A motor ring turns a camera eye through this arm and a pivoted link. From the ring's front face and axis, the eye's centre is 56.4 mm ahead. The pivot's axis passes through that centre at 55° to the ring's axis; the arm must offer the pivot bearings, 2 mm bore and 5 mm outside, a seat 16.8 from the centre, touching only their inner rings, and take an M1.6 shoulder screw with a 2 mm journal. The link's 8 mm boss ends 17.7 from the centre, and a 4.2 mm hole in that end leads to the bearings. The ring has two ears out to radius 20, with M2 threads in hollow spigots, 3.17 across and 0.7 high, at radius 17.75 and ±28.5°. Two more rings, 29 mm across, turn separately in front, then a fixed cap whose face is 39 ahead. Stay within radius 22 and ±37°, where neighbouring arms pass. A 1.35 mm encoder lead comes along the arm from behind and must turn inward just ahead of the cap. The pivot sees up to 30 N. Make 400 a year.

Reaching 47 mm forward, past two spinning rings and the cap, the arm has to be stiff more than strong. I mill it from 7075 as an 8 mm wide bar between radii 15.5 and 20, which clears the rings by 1 mm. 30 N at 41 mm of lever gives 1230 N mm over about 16 mm³ at the grooved section, or some 77 MPa. In bending the bar gives about 1 mm for 120 N.

The foot spans ±35.5° and is 5.5 thick. Two sockets, 3.2 wide, drop over the spigots and locate it; countersunk M2 screws hold it.

At the far end the bar is mitred into an 8 mm boss, square to the pivot's axis. Its face stands 0.2 off the link, and a 3.2 mm collar reaches on to the inner rings. A 2 mm seat in the collar guides the screw's journal ahead of the M1.6 thread, so the thread does not set the axis.

The lead lies in a 3 mm groove and turns in through a 4.4 x 1.8 cross slot that starts level with the cap's face. Seat and collar are cut along the pivot's axis in one setting.

The part in CadQuery (millimetres):

```python
"""Rear arm."""

from math import cos, hypot, radians, sin, tan
import cadquery as cq

EYE_Z = 76                          # the eye's centre; like RING_Z and CAP_Z, from a datum 19.6 behind this ring's front face
ELBOW_ANGLE = 55
BOSS_D = 8
LEAD_IN = 0.3
M2_CLEAR = 2.2
M2_SINK_D = 4.1
M1_6, M1_6_PITCH = 1.6, 0.35
RING_L = 15.2
RING_GAP = 1
FIRST_RING_Z = 4.4
RING_PITCH = RING_L + RING_GAP
RING_Z = [FIRST_RING_Z + k * RING_PITCH for k in range(3)]
CAP_T = 5.6
CAP_Z = RING_Z[2] + RING_PITCH
CAP_FRONT = CAP_Z + CAP_T
RAIL_R0, RAIL_R1, RAIL_ANGLE, RAIL_SPAN = 15.5, 20, 28.5, 14
RAIL_HOLE_R = (RAIL_R0 + RAIL_R1) / 2
CARRIAGE_ANGLE = RAIL_ANGLE + RAIL_SPAN / 2
RAIL_OUTER_R = 0.7
RAIL_INNER_R = 1.2
SOCKET_DEPTH = 0.9
SOCKET_D = 3.2
ARM_FLANGE_L, ARM_W, ARM_ROOT_R = 5.5, BOSS_D, 2.2
GROOVE_W, GROOVE_FLOOR, GROOVE_R, GROOVE_BEND_R = 3, 18.6, 1, 1.5
CROSS_SLOT_L, CROSS_SLOT_W, CROSS_SLOT_R = 4.4, 1.8, 0.8
PIVOT_GAP = 0.2
ELBOW_IN = 12.7
ELBOW_OUT = 17.7
PIVOT_BEARING_W = 2
PIVOT_RECESS = 0.1
PIVOT_COLLAR_D = 3.2
PIVOT_D = 2
PIVOT_PILOT_L, PIVOT_THREAD_L, PIVOT_DRILL_L = 1.9, 4.8, 5.4
PIVOT_SEAT_L = PIVOT_RECESS + 2 * PIVOT_BEARING_W
ELBOW_SEAT = ELBOW_IN + PIVOT_SEAT_L


def polar(r, angle):
    return r * cos(radians(angle)), r * sin(radians(angle))


RAIL_HOLES = [polar(RAIL_HOLE_R, side * RAIL_ANGLE) for side in (-1, 1)]
ELBOW_AXIS = cq.Vector(sin(radians(ELBOW_ANGLE)), 0, -cos(radians(ELBOW_ANGLE)))


def arm_z(leg):
    return RING_Z[leg] + RING_L


def elbow_plane(leg, distance):
    """Square to the elbow's axis of an arm, that far from the eye's centre, and facing the eye."""
    return cq.Plane(
        origin=cq.Vector(0, 0, EYE_Z - arm_z(leg)) + ELBOW_AXIS * distance,
        xDir=cq.Vector(-cos(radians(ELBOW_ANGLE)), 0, -sin(radians(ELBOW_ANGLE))),
        normal=ELBOW_AXIS * -1,
    )


def rail_cylinder(r, z, length):
    """A cylinder about the rings' axis, its seam on the side away from the arm."""
    return cq.Workplane(cq.Plane((0, 0, z), (-1, 0, 0), (0, 0, 1))).circle(r).extrude(length)


leg = 0

knee = EYE_Z - arm_z(leg) - RAIL_R0 / tan(radians(ELBOW_ANGLE))
slot_z, length = CAP_FRONT - arm_z(leg), knee + BOSS_D

boss_plane = elbow_plane(leg, ELBOW_OUT + PIVOT_GAP)
collar = (
    cq.Workplane(boss_plane)
    .circle(PIVOT_COLLAR_D / 2)
    .extrude(ELBOW_OUT + PIVOT_GAP - ELBOW_SEAT)
)
boss = (
    cq.Workplane(boss_plane)
    .circle(BOSS_D / 2)
    .extrude(-2 * BOSS_D)
    .union(collar)
    .cut(
        cq.Workplane("XY", origin=(RAIL_R0 + 0.2, 0, knee - RAIL_R1))
        .box(RAIL_R1, RAIL_R1, RAIL_R1, centered=(False, True, False))
    )
)

column = (
    cq.Workplane("XY", origin=(RAIL_R0, 0, ARM_FLANGE_L))
    .ellipse(ARM_W / 2 / cos(radians(ELBOW_ANGLE)), ARM_W / 2)
    .extrude(knee - ARM_FLANGE_L)
)
part = (
    cq.Workplane("XY")
    .polyline([(0, 0), polar(2 * RAIL_R1, -CARRIAGE_ANGLE), polar(2 * RAIL_R1, CARRIAGE_ANGLE)])
    .close()
    .extrude(ARM_FLANGE_L)
    .union(column)
    .edges("%ELLIPSE")
    .edges("<Z")
    .fillet(ARM_ROOT_R)
    .cut(rail_cylinder(RAIL_R0, 0, length))
    .union(boss)
    .intersect(rail_cylinder(RAIL_R1, -1, length))
)
for r, radius in ((RAIL_R0, RAIL_INNER_R), (RAIL_R1, RAIL_OUTER_R)):
    part = (
        part.edges("|Z")
        .filter(
            lambda e: e.Center().z < ARM_FLANGE_L
            and abs(hypot(e.Center().x, e.Center().y) - r) < 1e-3
        )
        .fillet(radius)
    )

# The encoder's lead lies in a groove, and dives through the cross slot to the cap's face.
way = (
    cq.Workplane("XZ")
    .moveTo(GROOVE_FLOOR, 0)
    .lineTo(GROOVE_FLOOR, slot_z - GROOVE_BEND_R)
    .tangentArcPoint((-GROOVE_BEND_R, GROOVE_BEND_R))
)
groove_top = GROOVE_FLOOR + CROSS_SLOT_W - 0.1
groove = (
    cq.Workplane("XY")
    .moveTo(groove_top, -GROOVE_W / 2)
    .lineTo(GROOVE_FLOOR + GROOVE_R, -GROOVE_W / 2)
    .tangentArcPoint((-GROOVE_R, GROOVE_R))
    .lineTo(GROOVE_FLOOR, GROOVE_W / 2 - GROOVE_R)
    .tangentArcPoint((GROOVE_R, GROOVE_R))
    .lineTo(groove_top, GROOVE_W / 2)
    .close()
    .sweep(way)
)
groove_mouth = (
    cq.Workplane("XY", origin=(GROOVE_FLOOR + GROOVE_R, 0, 0))
    .box(GROOVE_R, GROOVE_W, slot_z + GROOVE_R, centered=(False, True, False))
)
cross_slot = (
    cq.Workplane("YZ", origin=(RAIL_R0 - 1, 0, slot_z + CROSS_SLOT_W / 2))
    .rect(CROSS_SLOT_L, CROSS_SLOT_W)
    .extrude(RAIL_R1)
    .edges("|X")
    .fillet(CROSS_SLOT_R)
)
part = part.cut(groove).cut(groove_mouth).cut(cross_slot)

sockets = cq.Workplane("XY").pushPoints(RAIL_HOLES).circle(SOCKET_D / 2).extrude(SOCKET_DEPTH)
part = (
    part.cut(sockets)
    .copyWorkplane(cq.Workplane("XY", origin=(0, 0, ARM_FLANGE_L)))
    .pushPoints(RAIL_HOLES)
    .cskHole(M2_CLEAR, M2_SINK_D, 90, ARM_FLANGE_L)
)
part = (
    part.copyWorkplane(cq.Workplane(elbow_plane(leg, ELBOW_SEAT)))
    .pushPoints([(0, 0)])
    .cskHole(PIVOT_D, PIVOT_D + LEAD_IN, 90, PIVOT_PILOT_L)
    .pushPoints([(0, 0)])
    .hole(M1_6, PIVOT_THREAD_L)
    .pushPoints([(0, 0)])
    .hole(M1_6 - M1_6_PITCH, PIVOT_DRILL_L)
)

result = part
```
